- One of two crossed bars that carry six louvre rings in a cryopump's inlet and take their heat to the shield.
- Datum: undersides of the rings' flat tops, height 0; lengths from the pump's axis.
- Rings: 0.6 mm copper. Their skirts start at radius 5, 15.5, 26, 36.5, 47 and 57.5 mm, and each falls 17 mm while running 9 mm outward.
- The other bar, 2 mm thick, crosses at 90°. At the crossing its metal lies above -14 mm.
- Ends: rest on indium at -31 mm. M3 screws are driven from above, 85.2 mm out along the bar and 9 mm to its side, on opposite sides at the two ends.
- Room: inside a shield of 93 mm radius, above -38 mm.
- Heat: 1.5 W to each end, at about 80 K. Gas must pass with little obstruction.
- 400 a year.

Seen from the inlet the bar should be a thin line, yet it must conduct, so I stand a 2 mm strip of OFHC copper on edge. Laser cutting gives the toothed outline without a die; then the feet are bent and the bar is nickel-plated.

A tooth lies under each skirt and follows its slope with 0.08 mm to spare. That places the ring and leaves a long, thin solder joint. The teeth rise from a spine 7 mm high. From the last ring to the foot screw it drops 1.5 × 0.018 / (500 × 0.000014) = 3.9 K.

At the centre a slot 2.15 mm wide opens upward from -14 mm and takes the other bar. The 11 mm of metal below it keeps the bar in one piece.

Each end turns into a foot 14 mm square, bent to the side the screw needs. The driver then comes straight down beside the web, outside the louvres. The screw hole is 3.4 mm and lies over 4 mm from the bend. At 180 mm overall, the feet's corners clear the shield by 2 mm.

The part in CadQuery (millimetres):

```python
"""Lower bar."""

import cadquery as cq

CLEAR = {3: 3.4, 4: 4.5, 5: 5.5}
LOUVRE_LAND = 1.5
LOUVRE_RUN = 9
LOUVRE_DROP = 17
LOUVRES = 6
KNEES = [5 + (LOUVRE_LAND + LOUVRE_RUN) * k for k in range(LOUVRES)]
SPOKE_T, SPOKE_H, SPOKE_END, FOOT_W, FOOT_L, FOOT_SCREW, HALVING_W, HALVING_Z = 2, 31, 90, 14, 14, (85.2, 9), 2.15, -14


def angle(plane, length, height):
    """The section of a bent strip, its outer corner on the origin."""
    return (
        plane.moveTo(2 * SPOKE_T, 0)
        .lineTo(length, 0)
        .lineTo(length, SPOKE_T)
        .lineTo(2 * SPOKE_T, SPOKE_T)
        .tangentArcPoint((SPOKE_T, 2 * SPOKE_T), relative=False)
        .lineTo(SPOKE_T, height)
        .lineTo(0, height)
        .lineTo(0, 2 * SPOKE_T)
        .tangentArcPoint((2 * SPOKE_T, 0), relative=False)
        .close()
    )


def bar_web(foot, upper):
    """A cross bar's upright outline down to the height foot: a tooth lies under each louvre's skirt, and a slot halves it with the other bar."""
    top, root, under = -2.5, -LOUVRE_DROP - 1, 3 * SPOKE_T - SPOKE_H
    flank = [(-z * LOUVRE_RUN / LOUVRE_DROP - 0.08, z) for z in (top, 1 - LOUVRE_DROP)]
    teeth = [(knee + u, v) for knee in KNEES for u, v in ((0.4, root), (0.4, top), *flank, (flank[1][0], root))]
    half = teeth[2:] + [(SPOKE_END, root), (SPOKE_END, foot), (SPOKE_END - FOOT_W, foot), (SPOKE_END - FOOT_W, under)]
    slot = [(HALVING_W / 2, z) for z in ((under, HALVING_Z) if upper else (HALVING_Z, top))]
    half = half + slot if upper else slot + half
    return half + [(-u, v) for u, v in reversed(half)]


upper = False

foot = angle(
    cq.Workplane("YZ", origin=(SPOKE_END - FOOT_W, -SPOKE_T / 2, -SPOKE_H)), FOOT_L, 3 * SPOKE_T
).extrude(FOOT_W)
screw_hole = (
    cq.Workplane("XY", origin=(0, 0, -SPOKE_H))
    .moveTo(*FOOT_SCREW)
    .circle(CLEAR[3] / 2)
    .extrude(SPOKE_T)
)
foot = foot.cut(screw_hole)

result = (
    cq.Workplane("XZ")
    .polyline(bar_web(2 * SPOKE_T - SPOKE_H, upper))
    .close()
    .extrude(SPOKE_T / 2, both=True)
    .union(foot)
    .union(foot.rotate((0, 0, 0), (0, 0, 1), 180))
)
```
